- Outermost rib of a sailplane's wing panel: holds both skins to their section and passes their air load, about 16 N, to the spar.
- Ten a year, two per aircraft.
- Datum: chord plane z 0; y forward from the root's leading edge.
- Leading edge here: y −53. A glass tape folded inside the nose laps 7.5 mm along each skin.
- Skins' bonding faces: z 7.3 and −3.4 at the spar, 3.1 and −0.3 at the rear.
- Spar at y −98.5: a cap 12 × 1.5 mm against each skin, with a 3 mm upright web between them. Lower cap and web are in place before the rib is lowered in; the upper cap follows.
- Foam stringer, 6 mm thick, at y −128.5, also in place first.
- A 3 mm web closes the rear; its front face is at y −147.6.
- Dry, glued inside a closed wing; no wires pass here.

With 16 N to carry and both skins glued to it, 3 mm laser-cut plywood is ample, and it bonds well to skin, carbon and foam.

The rib goes in from above over a web and stringer that already stand there, so both slots open downward and stop at mid-height. Web and stringer are notched from above to match. The web's slot is 3.3 mm wide and the stringer's 6.3 mm, which leaves room for glue. About 3.6 mm of wood remains over the web's slot, between it and the notch for the upper cap. The cap notches are 12.4 mm wide.

The front is cut off 11 mm behind the leading edge, clear of the folded tape. The rear stops 0.1 mm short of the closing web. No wires pass, so there are no windows. The outline is taken at the rib's outboard face, the smaller one, so a square laser cut fits the tapering skins.

The model, in CadQuery:

```python
"""Rib J, drawn flat about its middle plane: the solid's x is the wing's y, forward, and its y is the wing's z, up."""

import math
import cadquery as cq

PLY = 3
PLANFORM = [  # x, leading edge, trailing edge
    (0, 0, -208), (330, -4, -203), (630, -9, -199), (930, -21, -193), (1130, -35, -187), (1330, -55, -179),
    (1450, -71, -173), (1530, -85, -168), (1605, -102, -162)]
PANEL = 1450  # the skins end here and the tip begins
SPAR_Y, CREST_UP, CREST_LOW, REAR_UP = (-66, -102), (18, 7.5), (10, 4), (11, 3.6)  # at the root and at the panel's end
REAR_LOW = 1.5
HINGE_Y, HINGE_GAP = -151, 0.4  # the gap on each side of the hinge line
SKIN, SKIN_BOND = 1, 0.18
CAP_WIDTH, CAP = 12, 1.5
RIBS = [180, 338, 418, 550, 680, 808, 888, 1030, 1170, 1310]
STRINGER_Y = (-114, -130)
STRINGER_T = 6
NOSE_SETBACK = 11  # ribs end so far behind the leading edge, clear of the seam's tape
WING_ROOM = SKIN + SKIN_BOND
SKIN_REAR = HINGE_Y + HINGE_GAP


def smooth(rows, at):
    """The other columns of rows where the first is at, on curves that never overshoot."""
    k = min(max(sum(r[0] <= at for r in rows) - 1, 0), len(rows) - 2)
    rates = [[(v - u) / (b[0] - a[0]) for u, v in zip(a[1:], b[1:])] for a, b in zip(rows, rows[1:])]
    slopes = [rates[0], *([2 * p * q / (p + q) if p * q > 0 else 0 for p, q in zip(a, b)] for a, b in zip(rates, rates[1:])), rates[-1]]
    h = rows[k + 1][0] - rows[k][0]
    t = (at - rows[k][0]) / h
    return [(1 + 2 * t) * (1 - t) ** 2 * a + t * (1 - t) ** 2 * h * p + t * t * (3 - 2 * t) * b + t * t * (t - 1) * h * q
            for a, b, p, q in zip(rows[k][1:], rows[k + 1][1:], slopes[k], slopes[k + 1])]


def steps(a, b, count):
    return [a + (b - a) * k / count for k in range(count + 1)]


def flank(lead, crest, rear, height, rear_height, inset=0.0, cusp=False):
    """(y, height) along one side of an aerofoil from its nose to rear, inset from the surface: an elliptic nose, then a convex or cusped run."""
    def point(t):
        if t <= 1:
            a = t * math.pi / 2
            y, h = crest + (lead - crest) * math.cos(a), height * math.sin(a)
            normal = (height * math.cos(a), (lead - crest) * math.sin(a))
        else:
            v, drop = t - 1, height - rear_height
            fall, rate = ((1 - math.cos(math.pi * v)) / 2, math.pi * math.sin(math.pi * v) / 2) if cusp else (v ** 1.8, 1.8 * v ** 0.8)
            return crest + (rear - crest) * v, height - drop * fall - inset * math.hypot(1, drop * rate / (crest - rear))
        return y - inset * normal[0] / math.hypot(*normal), h - inset * normal[1] / math.hypot(*normal)

    first = next(t for t in steps(0, 1, 400) if point(t + 1e-4)[1] > 0)
    points = [point(t) for t in steps(first, 1, 9) + steps(1, 2, 6)[1:]]
    return [(points[0][0], 0.0), *points[1:]]


def along_panel(pair, x):
    return pair[0] + (pair[1] - pair[0]) * x / PANEL


def wing_flank(x, way, inset=0.0):
    """(y, z) along the upper (way 1) or lower (-1) surface at x, from the leading edge to the hinge gap."""
    height, rear = (along_panel(CREST_UP, x), along_panel(REAR_UP, x)) if way > 0 else (along_panel(CREST_LOW, x), REAR_LOW)
    return [(y, way * h) for y, h in flank(smooth(PLANFORM, x)[0], along_panel(SPAR_Y, x), SKIN_REAR, height, rear, inset, way < 0)]


def wing_outline(x, inset):
    """Runs round the fixed part of the section; the shorter nose of the two sides counts."""
    upper, lower = wing_flank(x, 1, inset), wing_flank(x, -1, inset)
    upper[0] = lower[0] = min(upper[0], lower[0], key=lambda p: p[0])
    return upper[::-1], lower


def skin_height(x, y, way):
    """z of the bond line inside the upper or lower skin."""
    return smooth(wing_flank(x, way, WING_ROOM)[::-1], y)[0]


def window(xs, ys):
    """A rectangular cutter between two pairs of coordinates."""
    return (
        cq.Workplane("XY")
        .box(abs(xs[1] - xs[0]), abs(ys[1] - ys[0]), 2 * PLY)
        .translate((sum(xs) / 2, sum(ys) / 2, 0))
    )


def cap_face(x, way):
    """z of the inner face of the upper (way 1) or lower (-1) spar cap."""
    return way * (along_panel(CREST_UP if way > 0 else CREST_LOW, x) - WING_ROOM - 0.1 - CAP)


def web_middle(x):
    return (cap_face(x, 1) + cap_face(x, -1)) / 2


def stringer_middle(x):
    return sum(skin_height(x, along_panel(STRINGER_Y, x), way) for way in (1, -1)) / 2


number = 10

x = RIBS[number - 1]
spar, lead, stringer_y = along_panel(SPAR_Y, x), smooth(PLANFORM, x)[0], along_panel(STRINGER_Y, x)
upper, lower = wing_outline(x + PLY / 2, WING_ROOM)

rib = (
    cq.Workplane("XY")
    .spline(upper, parameters=list(range(len(upper))))
    .spline(lower, parameters=list(range(len(lower))))
    .close()
    .extrude(PLY / 2, both=True)
    .cut(window((SKIN_REAR - 5, SKIN_REAR + PLY + 0.1), (-20, 20)))
    .cut(window((lead - NOSE_SETBACK, lead + 5), (-20, 20)))
)
for way in (1, -1):
    rib = rib.cut(window((spar - CAP_WIDTH / 2 - 0.2, spar + CAP_WIDTH / 2 + 0.2), (cap_face(x, way) - way * 0.1, way * 20)))
rib = rib.cut(window((spar - PLY / 2 - 0.15, spar + PLY / 2 + 0.15), (-20, web_middle(x) + 0.1)))
rib = rib.cut(window((stringer_y - STRINGER_T / 2 - 0.15, stringer_y + STRINGER_T / 2 + 0.15), (-20, stringer_middle(x) + 0.1)))

result = rib
```
